Each rail wheel of a welding gantry turns on two 6210 bearings on a fixed axle, and this part sits between a bearing and the block that holds the axle's end. Taking the wheel's middle as datum, the bearing's outer face is at 40 mm, flush with the wheel's side, and the block's face is at 45 mm. The axle measures 50 mm across up to the block, then steps down to 45 mm. The bearing's inner ring is about 62 mm across at its face, and beyond it comes the seal. The wheel carries up to 30 kN, and a skewed wheel can push sideways with about 6 kN. Dust and spatter are normal. Eight go into each gantry, 240 a year.

Only the standing inner ring may be touched; the seal and the wheel turn or flex beside it. That sets the outside diameter at 58 mm, about 2 mm inside the ring's edge all round. The bore is 50.2 mm, so the ring slides over the axle by hand.

The length of 5 mm fills the gap between bearing and block, and it keeps the turning wheel 5 mm clear of the block.

The end face has an area of π/4 × (58² − 50.2²) = 663 mm². A side push of 6 kN gives 9 MPa, which is little for C45. The part is a plain ring with two parallel faces, so it is turned and parted off, with no second setup for other features.

The model, in CadQuery:

```python
"""Wheel spacer. z runs outward along the axle; z = 0 is the face at the bearing, 40 mm from the wheel's middle."""

import cadquery as cq

AXLE_D = 50
SPACER_W = 5

bore = AXLE_D + 0.2
d = AXLE_D + 8

result = cq.Workplane("XY").circle(d / 2).circle(bore / 2).extrude(SPACER_W)
```
